Under the deck of a small robot car, two servos lie on their sides, outputs outward, each in an upright mount. This cross-piece keeps servos and mounts in line. Sizes are from the deck's underside on the centreline.

- Mounts: 3 mm sheets from x = ±25.5 to ±28.5. Each has a notch 3.25 mm wide over the servo, from 4.15 to 6.4 mm down.
- Servo cases: from x = ±12.6 to ±35.3, and from 6.4 to 18.6 mm down. Ears outside the mounts stop them moving inward. On the end face, a collar begins 1.6 mm above the lower edge.
- Wheels begin at x = ±39.8.
- At x = 0, two peg heads stand 3.4 mm below the deck with 3.25 mm between them; pass between them and keep them apart.
- Loads for each wheel, 59 mm across: 0.6 N sideways at the tread, and a 10 N tug outward along the axle.
- Servos go in and out by hand. 1,000 a year.

The 3.25 mm between the peg heads sets the thickness. I laser cut the tie from 3 mm acetal, which also makes good springs.

The upper edge lies against the deck. Shoulders at x = ±25.4 stand just inside the mounts and keep them upright, and 2 mm tongues fill their notches.

Each servo slides into a bay from outside. The arm under it rises 0.35 mm too high at x = 27 and so presses the case up, with about 6 N. Acting 14.4 mm from the case's inner end, that resists 86 N mm, against 0.6 x 29.5 = 18 N mm from the tread.

A hook at the arm's end rises 1.35 mm, below the collar. With the arm pressed down by the case, about 0.7 mm stays over the end face. I expect a 10 N tug to bend away 0.3 mm of that, which needs a test. The hook ends 1.1 mm short of the plane where the wheels begin.

The part in OpenSCAD (millimetres):

```openscad
// Servo tie. Hangs from y = 0 across the car and keeps both servos in line. Each is pushed into its bay along its axle; a sprung arm presses the case up
// and hooks over the gear cover, so that the ears stay on the mount

$fn = 96;

SHEET = 3;  // white acetal, set to each batch as measured; the slots that take it follow
PLATE = 3;  // the deck's red acrylic, set to each batch as measured
PLAY = 0.25;  // of a sheet in a slot; half of it lies between case and hook
GRID = 18;  // between the deck's peg holes along a row
STEP = GRID / 2;  // from one column of holes to the next
STAR_W = SHEET + PLAY;  // width of a slot that takes a sheet
DECK_TOP = 45.5;
DECK_UNDER = DECK_TOP - PLATE;
EDGE_X = 3 * STEP;  // the outer columns of peg holes, where the mounts hang
SERVO_W = 12.2;
SERVO_TOP = 6.8;
SERVO_BOTTOM = -15.9;
AXLE_Z = 30;
EARS_X = EDGE_X + SHEET / 2;
BAY_TOP = AXLE_Z + SERVO_W / 2 - DECK_UNDER;  // the servo's upper side, from the deck
TIE_ARM = 3.6;
TIE_SQUEEZE = 0.35;
TIE_HOOK = 1.35;
TIE_TONGUE = 2;
TIE_ROOT_R = 0.8;

function unit(v) = v / norm(v);

// Points of the arc that rounds corner p, between its neighbours a and b, to radius r.
function arc(a, p, b, r) =
    let (
        u = unit(a - p),
        v = unit(b - p),
        half = acos(u * v) / 2,
        centre = p + unit(u + v) * r / sin(half),
        from = p + u * r / tan(half) - centre,
        start = atan2(from.y, from.x),
        sweep = -sign(cross(u, v)) * (180 - 2 * half),
        n = ceil($fn * abs(sweep) / 360)
    )
    [for (i = [0:n]) let (t = start + sweep * i / n) centre + r * [cos(t), sin(t)]];

// A face through corners [x, y, radius], which are its right half; radius 0 is sharp.
module outline(right) {
    last = len(right) - 1;
    corners = concat(right, [for (i = [last:-1:0]) [-right[i].x, right[i].y, right[i].z]]);
    n = len(corners);
    xy = [for (c = corners) [c.x, c.y]];
    polygon([
        for (i = [0:n - 1])
            each corners[i].z > 0
                ? arc(xy[(i + n - 1) % n], xy[i], xy[(i + 1) % n], corners[i].z)
                : [xy[i]]
    ]);
}

top = BAY_TOP;
bottom = BAY_TOP - SERVO_W;
shoulder = EDGE_X - STAR_W / 2;
cap = EARS_X + SERVO_BOTTOM - TIE_ROOT_R;
cover = EARS_X + SERVO_TOP + PLAY / 2;

tongue = [
    [shoulder, 0, 0.5],
    [shoulder, top + TIE_TONGUE, 0.3],
    [EARS_X, top + TIE_TONGUE, 0.8],
    [EARS_X, top, 0.5],
];
bay = [
    [cap, top, TIE_ROOT_R],
    [cap, bottom, TIE_ROOT_R],
    [cap + 3, bottom, 0],
    [EDGE_X, bottom + TIE_SQUEEZE, 0],
    [EARS_X, bottom, 0],
    [cover, bottom, 0],
];
hook = [
    [cover, bottom + TIE_HOOK, 0],
    [cover + 0.8, bottom + TIE_HOOK, 0.5],
    [cover + 3.3, bottom - 0.4, 0.5],
    [cover + 3.3, bottom - 2, 1],
];

linear_extrude(SHEET, center = true)
    outline(concat(tongue, bay, hook, [[cap + 3, bottom - TIE_ARM, 20]]));
```
